Four corner posts make the frame of an autoclave's cabinet. One part must serve every corner, so either side may be the front.

Distances run from the outer corner along a side, depths from its outer face, heights from the lower end.

- Floor and deck: 831.8 mm apart, corners R14, 6.6 mm holes 9 mm from both faces. Their rails start at 33.5 mm.
- Panels, 0.8 mm thick: start at 34 mm, outer face 3.2 mm deep, 4.5 mm holes at 44 mm, heights 43, 433 and 796. Their end flanges start at 57 mm.
- Front moulding: 6 mm pegs at 44 mm, height 748. Its 16 mm washers, centred at 60 mm, pull forward on the post at depth 14.
- Door latch tongues swing in 14.4 mm deep and reach to 41 mm.
- Pushed up a 10° slope, 117 kg needs 199 N, or 50 N per post.
- Splashed; 8,000 a year.
- 220 V inside: posts and deck can be touched, and are earthed only through the screws at the posts' ends.

Panels, door latches and front moulding all need seats at set depths along the whole height. An extrusion gives them in one section and leaves sawing, drilling, anodising and tapping. The threads are cut last, because the anodised skin insulates and the end screws need bare metal to earth post and deck. 6063-T6 extrudes well and stands splashes.

The section mirrors about its diagonal, and both sides are drilled alike, so one part fits all four corners. Each side shows a 33 mm face, then steps back 4 mm to a fin. A 0.8 mm panel on the fin lies 3.2 mm below the face, with its edge sheltered.

The fin is 4 mm thick, so that M4 threads can be cut straight into it; faces and lips are 2.5 mm. It ends at 55 mm, 2 mm short of the panels' flanges. There a lip turns in to 14 mm depth, where washers and latch tongues catch.

A 5 mm port runs through the corner, 9 mm from both faces. Tapped M6 for 18 mm at each end, it holds floor and deck without brackets. The 6.5 mm peg holes leave 0.5 mm of play.

The model, in build123d:

```python
"""Upright."""

from build123d import *

CUT = Mode.SUBTRACT
BASE_Z = 70
DECK_Z = 905
BASE_T = 2
DECK_T = 1.2
FLOOR_Z = BASE_Z + BASE_T
UPRIGHT_L = DECK_Z - DECK_T - FLOOR_Z
UPRIGHT_FACE, UPRIGHT_R, UPRIGHT_WALL, PORT_AT, PORT_TAP = 33, 14, 2.5, 9, 18
FIN_DEPTH, FIN_T, FIN_END, FIN_LIP, FIN_SCREW = 4, 4, 55, 14, 44  # the fins behind the panels
PANEL_SCREW_Z = (115, 505, 868)
PEG_HOLE = 6.5
PEG_Z = 820
FIN_HOLES = [Pos(0, 0, z - FLOOR_Z) * hole for z in PANEL_SCREW_Z for hole in (Pos(FIN_SCREW, FIN_DEPTH) * Rot(90, 0, 0), Pos(FIN_DEPTH, FIN_SCREW) * Rot(0, -90, 0))]
PEG_HOLES = [Pos(0, 0, PEG_Z - PANEL_SCREW_Z[0]) * hole for hole in FIN_HOLES[:2]]


def rod(d, z0, z1):
    return Solid.make_cylinder(d / 2, z1 - z0, Plane.XY.offset(z0))


def upright_section(port):
    """The outer corner is at the origin; the section mirrors about the diagonal."""
    w, back, boss = UPRIGHT_WALL, FIN_DEPTH + FIN_T, PORT_AT + 5
    arm = [(UPRIGHT_FACE, 0), (UPRIGHT_FACE, FIN_DEPTH), (FIN_END, FIN_DEPTH), (FIN_END, FIN_LIP), (FIN_END - w, FIN_LIP), (FIN_END - w, back), (UPRIGHT_FACE - w, back), (UPRIGHT_FACE - w, w)]
    with BuildSketch() as section:
        Polygon((0, 0), *arm, (boss, w), (boss, boss), (w, boss), *[p[::-1] for p in arm[::-1]], align=None)
        fillet(section.vertices().sort_by_distance((0, 0))[0], UPRIGHT_R)
        fillet(section.vertices().sort_by_distance((boss, boss))[0], boss - PORT_AT)
        with Locations((PORT_AT, PORT_AT)):
            Circle(port / 2, mode=CUT)
        with Locations((UPRIGHT_R + 1.5, 0), (0, UPRIGHT_R + 1.5)):  # a line on each side of the rounded corner
            Circle(0.8, mode=CUT)
    return section.sketch


with BuildPart() as upright:
    extrude(upright_section(5), UPRIGHT_L)
    with Locations((PORT_AT, PORT_AT, 0), (PORT_AT, PORT_AT, UPRIGHT_L)):
        Cylinder(3, 2 * PORT_TAP, mode=CUT)
    for holes, d in ((FIN_HOLES, 4), (PEG_HOLES, PEG_HOLE)):
        add([hole * rod(d, -FIN_T, 0) for hole in holes], mode=CUT)

result = upright.part
```
